- Closes the front of a pasta machine's cutter head, between two end plates 148 mm apart and 1.5 mm thick. It keeps fingers and flour off the front cutting roller.
- Datum: that roller's axis; positions are (forward, up) in mm. The roller is 18 mm across.
- Each plate has two slots, 1.5 mm wide: one 4.2 long at (3.8, 13.5), rising forward at 18.5°; one 4.7 long at (17.8, 0.8), falling forward at 72.3°.
- The plates' front edge runs from (32.4, −17.1) to (11.4, 19.9). Stay behind it.
- A comb ends at (11.4, −15.4); noodles leave behind it.
- A rod 8 mm across ties the plates together at (16.7, −8.2). Clear it.
- Load: a hand's touch only.
- In full view, near dough; no screws or welds.
- 100,000 a year.

This is a visible cover with hardly any load, so thin sheet will do: stainless 430, 0.6 mm, notched, bent and cut off in a progressive die, then buffed.

The section has three legs. The long one runs nearly parallel to the plates' front edge, about 3.5 mm behind it, and clears the rod by 1.2 mm. The top leg turns back over the roller and ends about 2 mm from it. The bottom leg turns back toward the comb and stops 6 mm short. Both turned legs stiffen the thin sheet over its 148 mm span. All bends share a 1 mm inside radius.

Tabs 4 mm wide, with tapered noses, enter the slots. Each tab lies 12° off its slot's direction, so the 0.6 mm tab measures 1.42 mm across the 1.5 mm slot and doesn't rattle. The slot that is 0.5 mm longer takes up the scatter of the bend.

The part in CadQuery (millimetres):

```python
"""Head front guard.

X points backward, Y up and Z along the roller, from the middle between the plates. The roller's axis lies at X = -104.6, Y = 142.1.
"""

import cadquery as cq

HALF = 74  # from the middle to the inner face of a plate
PLATE_T = 1.5
GUARD_T, STRIP_END = 0.6, HALF - 0.1
TAB_W, TAB_END, TAB_LEAD = 4, HALF + 2.8, 1
HEAD_FRONT_GUARD = [(-105, 153.5), (-113.5, 158.5), (-129.5, 130.5), (-122.5, 127)]
GUARD_R = 1
GUARD_TABS = [(0, 4), (1, 18)]


def strip_side(points, offset):
    """The strip's centre line moved to its left by offset, with sharp corners."""
    points = [cq.Vector(*p) for p in points]
    normals = [cq.Vector(0, 0, 1).cross(q - p).normalized() for p, q in zip(points, points[1:])]
    pairs = zip(normals[:1] + normals, normals + normals[-1:])
    return [p + (m + n) * (offset / (1 + m.dot(n))) for p, (m, n) in zip(points, pairs)]


def strip_body(points, t, r):
    inner, outer = strip_side(points, t / 2), strip_side(points, -t / 2)
    outline = [(p.x, p.y) for p in inner + outer[::-1]]
    body = cq.Workplane("XY", origin=(0, 0, -STRIP_END)).polyline(outline).close().extrude(2 * STRIP_END)
    for side, radius in [(inner, r), (outer, r + t)]:
        for corner in side[1:-1]:
            body = body.edges(cq.selectors.NearestToPointSelector(corner.toTuple())).fillet(radius)
    return body


def tabs(points, places):
    """Where the strip's end tabs lie."""
    planes = []
    for leg, along in places:
        p, q = cq.Vector(*points[leg]), cq.Vector(*points[leg + 1])
        direction = (q - p).normalized()
        planes.append(cq.Plane(p + direction * along, direction, direction.cross(cq.Vector(0, 0, 1))))
    return planes


def tab_outline():
    """A pair of tabs with tapered noses, as (across, along the strip) corners."""
    side = [(TAB_W / 2 - TAB_LEAD, -TAB_END), (TAB_W / 2, -HALF - PLATE_T), (TAB_W / 2, HALF + PLATE_T), (TAB_W / 2 - TAB_LEAD, TAB_END)]
    return side + [(-u, -v) for u, v in side]


part = strip_body(HEAD_FRONT_GUARD, GUARD_T, GUARD_R)
for plane in tabs(HEAD_FRONT_GUARD, GUARD_TABS):
    part = part.union(cq.Workplane(plane).polyline(tab_outline()).close().extrude(GUARD_T / 2, both=True))

result = part
```
